The switchgear of a machine's cabinet, about 10 kg, is fitted on one upright plate outside and then put in through a 690 × 552 opening, onto four M8 standoffs on 660 × 470; 60 a year. Places are x, y from the plate's middle. M4 screws, 20 from each end, hold rails 336 long at 122.5, 125 and 122.5, −60, and one of 610 at −15, −222; ducts of 336 at 122.5, 214 and 122.5, 34, one of 610 at −15, −152, and an upright one of 458 at 308, 0. Three inverters take M4 screws: at −292, 124 on 73 × 145, and at −192, 124 and −100, 124 on 60 × 130. A circuit board at −165, −82 has six M3, in two rows of three, on 140 × 60, and two cable bars have M5 pairs 260 apart, starting at −330, −65 and 22, 4.

The gear is screwed on from the front only, since nobody can reach behind the plate once it hangs in the cabinet. So the plate itself has to hold the threads. At 4.76 thick it gives an M4 screw nearly seven turns; ordinary 1.9 sheet would give fewer than three.

It measures 684 × 510, which passes the opening with 3 to spare at each end. Four 9 holes pass the M8 screws that hold it on the standoffs.

Outline and holes are laser-cut in one go from S235, so all places agree with each other, and then tapped: 26 M4, six M3 and four M5. A change of layout costs only a new cutting file. Zinc plating keeps rust off and leaves a conducting face, which paint would not, for the earth terminals that clamp to the rails. The plate weighs 13 kg.

The part in build123d (millimetres):

```python
"""Mounting plate."""

import math
from build123d import *

PLATE_5 = 4.76
GEAR_PLATE = (684, 510)
GEAR_POSTS = (660, 470)
INVERTER_4KW = (87, 157, 73)
INVERTER_1KW5 = (72, 142, 60)
INVERTER_ROW = 124  # they have a bay of their own, with 20 between them and 100 of free air above and below
ROW_X, ROW_L, SHORT_ROW_X, SHORT_ROW_L, RISER_L = -15, 610, 122.5, 336, 458
ROWS = [(SHORT_ROW_X, SHORT_ROW_L), (SHORT_ROW_X, SHORT_ROW_L), (ROW_X, ROW_L)]  # from above: two beside the inverters, one across the whole plate
RAIL_ROWS, DUCT_ROWS = (125, -60, -222), (214, 34, -152)
DUCT_W = 30
BOARD_AT = (-165, -82)
BOARD_HOLES = [(x, y) for x in (-70, 0, 70) for y in (-30, 30)]
BARS_AT = [(-330, -65), (22, 4)]
BAR_SPAN = 260
CLEAR = {3: 3.4, 4: 4.5, 5: 5.5, 6: 6.6, 8: 9, 10: 11, 12: 13.5}
UP = (0, 0, 1)
DOWN = (0, 0, -1)
UNDER = (Align.CENTER, Align.CENTER, Align.MAX)


def corners(w, d, z=0):
    return [(sx * w / 2, sy * d / 2, z) for sx in (-1, 1) for sy in (-1, 1)]


def outline(points):
    """A face through (x, y) or (x, y, corner radius), looking along +z."""
    runs = []
    for before, point, after in zip([points[-1], *points], points, [*points[1:], points[0]]):
        p = Vector(*point[:2])
        if len(point) < 3:
            runs.append([p])
            continue
        a, b = (Vector(*before[:2]) - p).normalized(), (Vector(*after[:2]) - p).normalized()
        half = math.acos(a.dot(b)) / 2
        leg = point[2] / math.tan(half)
        runs.append([p + a * leg, p + (a + b).normalized() * (point[2] / math.sin(half) - point[2]), p + b * leg])
    edges = []
    for run, following in zip(runs, [*runs[1:], runs[0]]):
        if len(run) == 3:
            edges.append(Edge.make_three_point_arc(*run))
        if (following[0] - run[-1]).length > 1e-6:
            edges.append(Edge.make_line(run[-1], following[0]))
    face = Face(Wire(edges))
    return face if face.normal_at().Z > 0 else -face


def oblong(w, h, r=0, at=(0, 0, 0)):
    return Pos(*at) * outline([(x * w / 2, y * h / 2, r)[: 3 if r else 2] for x, y in ((1, -1), (1, 1), (-1, 1), (-1, -1))])


def facing(point, way):
    """The place whose +z points against way: a screw placed so goes in along way."""
    return Plane(Vector(*point), z_dir=-Vector(*way)).location


def boss(places, d, long, way=UP, mode=Mode.ADD):
    with Locations(*[facing(p, way) for p in places]):
        Cylinder(d / 2, long, align=UNDER, mode=mode)


def drill(places, d, depth, way=DOWN):
    boss(places, d, depth, way, Mode.SUBTRACT)


def inverter_holes(size):
    return corners(size[2], size[1] - 12)


def fixings(long):
    return [(x, 0) for x in (20 - long / 2, long / 2 - 20)]


INVERTERS = {"Main": (INVERTER_4KW, -292), "Sun": (INVERTER_1KW5, -192), "Ring": (INVERTER_1KW5, -100)}
ROW_RAILS, ROW_DUCTS = ([(Pos(x, y), long) for (x, long), y in zip(ROWS, heights)] for heights in (RAIL_ROWS, DUCT_ROWS))
RISER_DUCT = Pos(ROW_X + ROW_L / 2 + DUCT_W / 2 + 3, 0) * Rot(0, 0, 90), RISER_L
RAIL_SCREWS, DUCT_SCREWS = ([(at * Pos(*p)).position for at, long in lengths for p in fixings(long)] for lengths in (ROW_RAILS, (*ROW_DUCTS, RISER_DUCT)))
BAR_POSTS = [(x + along, y) for x, y in BARS_AT for along in (0, BAR_SPAN)]
INVERTER_SCREWS = [(u + x, INVERTER_ROW + y) for size, u in INVERTERS.values() for x, y, _ in inverter_holes(size)]

with BuildPart() as part:
    extrude(oblong(*GEAR_PLATE, 5), PLATE_5)
    drill(corners(*GEAR_POSTS), CLEAR[8], PLATE_5, UP)
    drill([*RAIL_SCREWS, *DUCT_SCREWS, *INVERTER_SCREWS], 4, PLATE_5, UP)
    drill([(BOARD_AT[0] + x, BOARD_AT[1] + y) for x, y in BOARD_HOLES], 3, PLATE_5, UP)
    drill(BAR_POSTS, 5, PLATE_5, UP)

result = part.part
```
